- The sliding member of a sprue picker's arm: it guides the gripper down into the mould and carries its air and signal lines.
- Datum: midway between two 20 mm linear ball bushings, whose centres are 78 mm apart.
- With the arm raised, a 12 mm plate is clamped on the front end from 90 to 102 mm ahead of the datum. It needs a positive stop against sliding off forwards.
- A 12 mm stop block must clamp anywhere on the tail, out to 612 mm behind the datum.
- Three 4 mm tubes and a 2.5 mm lead pass from end to end. They enter at the tail through a gland with an M16 x 1.5 thread, 9 mm long.
- Lowered, with the stop block at the very end of the tail, the front end stands 562 mm ahead of the front bushing's centre and carries 1.5 kg, at times with the arm level.
- Up to 375 N acts along it at the stops.
- 300 a year.

Ball bushings need a hard, ground surface, and the lines need a way through. Hollow hardened shafting, 20 mm outside and 14 mm inside, gives both as bought stock; only the ends are worked.

With the arm level, 15 N at 562 mm bends it about 0.8 mm, the bend between the bushings included. A solid bar would be a third stiffer but weigh 1.8 kg instead of 0.9 kg, all of it to be stopped at every stroke.

The length is 717 mm: 714 mm from the tail to the front of the clamped plate, and 3 mm beyond. That nose has a groove 19 mm in diameter and 1.3 mm wide for a circlip, so the plate cannot slide off if its clamp slips.

The tail is threaded M16 x 1.5, 12 mm deep, for the gland, which leaves 2 mm of wall.

CAD program (CadQuery, mm):

```python
"""Guide tube.

The tail end is at z = 0 and Z runs toward the gripper. GUIDE_TAIL, END_X and WRIST_X are measured from the brief's
datum, with the arm 14 mm lower than fully raised.
"""

import cadquery as cq

PITCH = {16: 1.5}
LEAD = 0.5
GUIDE_D, GUIDE_BORE, GUIDE_TAIL, GUIDE_THREAD = 20, 14, -598, 12
GUIDE_NOSE, GUIDE_GROOVE = 3, (19, 1.3)  # DIN 471 circlip beyond the end plate
END_X = 104
END_T = 12
WRIST_X = END_X + END_T
GUIDE_PLATE = WRIST_X - GUIDE_TAIL

groove = (
    cq.Workplane("XY", origin=(0, 0, GUIDE_PLATE))
    .circle(GUIDE_D / 2 + 1)
    .circle(GUIDE_GROOVE[0] / 2)
    .extrude(GUIDE_GROOVE[1])
)

tube = (
    cq.Workplane("XY")
    .circle(GUIDE_D / 2)
    .extrude(GUIDE_PLATE + GUIDE_NOSE)
    .faces("<Z")
    .chamfer(LEAD)
    .faces(">Z")
    .chamfer(0.3)
    .cut(groove)
    .faces(">Z")
    .workplane()
    .hole(GUIDE_BORE)
    .faces("<Z")
    .workplane()
    .hole(16, GUIDE_THREAD)
    .faces("<Z")
    .workplane()
    .hole(16 - PITCH[16], GUIDE_THREAD + 3)
)

result = tube
```
